Through this door an attendant changes water cans and fills beans at the back of a coffee kiosk. We need the outer leaf; a frame of 19 mm steel tube will stiffen it from inside.

Measured from the lower corner of the opening on the lock side:
- opening 839 wide and 1,650.8 high;
- hinge line 837 across, with steel lift-off hinges at heights of 196 and 1,346;
- three cam locks, 42.4 across, at heights of 121, 906 and 1,520.9. Their threaded bodies are 19 mm in diameter with two flats 16 apart, which lie level, and must not turn with the key.

The leaf lies flush with the panel round it and must not rub when the welded cabinet is a millimetre or two out. It is opened daily, indoors. Yearly need: 60.

The tube frame gives the stiffness, so the leaf can be a plain flat sheet: 1.52 mm DC01, laser-cut, with no folds to get in the way of the frame. It is steel because hinges and frame are steel and can be welded to it before coating.

I size it from the opening: 833.5 by 1,645.8 mm. That leaves 2.5 mm at the lock side, top and bottom, and 3 mm at the hinges, where the edge ends 1 mm short of the hinge line. A welded cabinet can be that far out before the door rubs. The corners are rounded by 3 mm.

The lock holes are 19.2 mm across with flats 16.2 apart. The laser cuts the flats for nothing, and they take the key's torque, which a round hole would leave to the nut's friction. The leaf weighs 0.833 x 1.646 x 1.52 x 7.85 = 16 kg.

CAD program (CadQuery, mm):

```python
"""Rear door, drawn flat from the leaf's own lower corner on the lock side, which lies 2.5 mm in and 2.5 mm up from the opening's.

x runs to the hinges and y up; z = 0 is the middle of the sheet. The constants are sizes, and places in the cabinet, with heights from the ground.
SKIN_END, DOOR_FRONT, DOOR_BACK, LOCK_Y and HINGE_Y are places of the doors in the cabinet's sides, from front to back; this door takes only the distances between them.
"""

import cadquery as cq

SHEET = 1.52
PLATE = 3.04
TUBE = 38.1
BACK = 1135
DECK = 85
COUNTER = 950
PARTITION = 540
UNDER = COUNTER - PLATE
POST_Y = (PARTITION + SHEET + TUBE / 2, BACK - TUBE / 2)
SKIN_END = POST_Y[0] + TUBE / 2
DOOR_FRONT = SKIN_END + 2.5
DOOR_BACK = 1120
LOCK_Y = 622
LOCK_Z = {"low lock": 225, "lock": 1010, "high lock": 1625}
HINGE_Y = 1121
LOCK_FLATS = 16
DOOR_POST_X, DOOR_POST_LENGTH, REAR_HINGE_X, DOOR_GAP = -170, UNDER - DECK - 2 * TUBE, 686, DOOR_FRONT - SKIN_END  # the rear door faces the cans and the bean hopper
REAR_JAMB, REAR_SILL, REAR_LINTEL = DOOR_POST_X + TUBE / 2, DECK + TUBE / 2, COUNTER + DOOR_POST_LENGTH + TUBE / 2
REAR_WIDER = REAR_HINGE_X - REAR_JAMB - (HINGE_Y - SKIN_END)  # than DOOR_BACK - DOOR_FRONT, the width of the doors in the cabinet's sides


def lock_hole():
    """With the two flats that keep a cam lock from turning."""
    return cq.Sketch().circle(9.6).rect(20, LOCK_FLATS + 0.2, mode="i")


width = DOOR_BACK - DOOR_FRONT + REAR_WIDER
bottom = REAR_SILL + DOOR_GAP
top = REAR_LINTEL - DOOR_GAP

lock_holes = (
    cq.Workplane("XY")
    .pushPoints([(LOCK_Y - DOOR_FRONT, z - bottom) for z in LOCK_Z.values()])
    .placeSketch(lock_hole())
    .extrude(SHEET, both=True)
)

door = (
    cq.Workplane("XY")
    .box(width, top - bottom, SHEET, centered=(False, False, True))
    .edges("|Z")
    .fillet(3)
    .cut(lock_holes)
)

result = door
```
